One shaft runs right through a skateboard truck and carries a wheel on each end; we need 100,000 a year.

From its middle: the aluminium hanger supports it out to 71.1 mm each side. Beyond that come two 8 mm bearings, 24 mm over their inner races, with thin washers and a 5/16-24 locknut 6.5 mm tall that should finish flush with the end. Overall length must be 208 to 211 mm to suit the deck.

A landing puts 1,000 N on each wheel, 13.2 mm outside the support. A slide pushes the shaft endways with 1,000 N, and it must not move in the hanger. The hanger is poured round it at about 700 °C and then heat treated at about 540 °C, so strength and finish have to come through that. Used in the damp.

Bending settles the steel. The largest size that slips into an 8 mm bearing and takes a 5/16 thread is 7.94 mm, with a section modulus of 49.1 mm³. A landing then gives 1,000 x 13.2 / 49.1 = 270 MPa.

42CrMo4 toughened to HRC 32 stands about three times that. It is tempered near 600 °C, above the hanger's heat treatment, so it should keep its hardness; the first castings should be checked for that. Zinc would melt in the pour, so the finish is blackening, which protects less in the damp. Most of that protection is oil, which the heat would burn off: the rod goes into the die dry, and its bare ends are oiled after the heat treatment.

The shape is a plain rod, 209 mm long, cut from drawn wire with 0.8 mm chamfers to start the nuts. Threads 10 mm long are rolled on the ends, which are first turned down to about 7.2 mm because rolling raises the crests. That length lets a flush nut run 3.5 mm further in to take up play. Knurls rolled on the buried length grip the aluminium. Neither is drawn.

CAD program (CadQuery, mm):

```python
"""Axle."""

import cadquery as cq

AXLE_L = 209
AXLE_D = 7.94
TIP_CHAMFER = 0.8

result = (
    cq.Workplane("XY")
    .circle(AXLE_D / 2)
    .extrude(AXLE_L / 2, both=True)
    .edges("%CIRCLE")
    .chamfer(TIP_CHAMFER)
)
```
